A prosthetic fingertip of printed nylon hinges on this pin, turning through about 100° with each grip. Along the pin's axis, measured from its middle, the nylon's 3.5 mm bore reaches to ±5.25, partly cut away beyond 3.9 on one side; a steel blade with the same bore sits in its middle. Steel side plates with 3.0 mm holes lie between 5.39 and 6.3 on both sides, and the pin also sets their distance. An M1.6 countersunk screw from each side holds a shell and the plate to it.

Pressing with the folded fingertip loads the pin with up to 130 N, mostly from the link that bends the tip. There is a little grease and no seal. The yearly need is 250.

The pin is both hinge and spacer. A 3.47 mm journal, 10.78 mm long, gives the nylon hub 0.03 mm of running play and 0.14 mm at each end. Shoulders at ±5.39 set the plates apart, so tightening the screws can't pinch the tip.

Beyond the shoulders, 2.97 mm ends centre the plates. They stop 0.05 mm inside the plates' outer faces, so each screw clamps shell and plate on the shoulder and doesn't draw up on the pin's end.

With all 130 N at the middle, the bending stress is 130 × 10.78 / 4 / 4.10 = 85 MPa. Phosphor bronze carries that, runs quietly in nylon and doesn't rust in an open joint.

M1.6 threads go in 3.3 mm from each end and leave the middle solid, where bending is highest. The pin is turned from bar.

The model, in CadQuery:

```python
"""Middle pin."""

import cadquery as cq

SHAFT_PLAY = 0.03
SMALL_TAP, SMALL_DRILL = 3.3, 4                                  # depths of the M1.6 holes
SHEET_T = 0.91
SHELL_IN = 6.3
PLATE_IN = SHELL_IN - SHEET_T
PIN_D, PIN_END_D = 3.5, 3                                        # middle pin


def turned(*corners):
    """Revolves a profile of (diameter, z) about Z."""
    return (
        cq.Workplane("XZ")
        .polyline([(d / 2, z) for d, z in corners])
        .close()
        .revolve(360, (0, 0, 0), (0, 1, 0))
    )


def drilled(d, top, depth):
    """A blind hole that ends in the drill's point."""
    return turned((0, top), (d, top), (d, top - depth), (0, top - depth - 0.3 * d))


def tapped_ends(body, half):
    for d, depth in ((1.6, SMALL_TAP), (1.25, SMALL_DRILL)):
        hole = drilled(d, half, depth)
        body = body.cut(hole).cut(hole.mirror("XY"))
    return body


def both_ends(half):
    """A whole profile from its upper half."""
    return [(0, half[0][1]), *half, *[(d, -z) for d, z in half[::-1]], (0, -half[0][1])]


PIN_HALF = SHELL_IN - 0.05                # short of the shells, so that the screws clamp the side plates on the shoulders
PIN_PROFILE = [(PIN_END_D - 0.4, PIN_HALF), (PIN_END_D - SHAFT_PLAY, PIN_HALF - 0.2), (PIN_END_D - SHAFT_PLAY, PLATE_IN), (PIN_D - SHAFT_PLAY, PLATE_IN)]

pin = turned(*both_ends(PIN_PROFILE))
result = tapped_ends(pin, PIN_HALF)
```
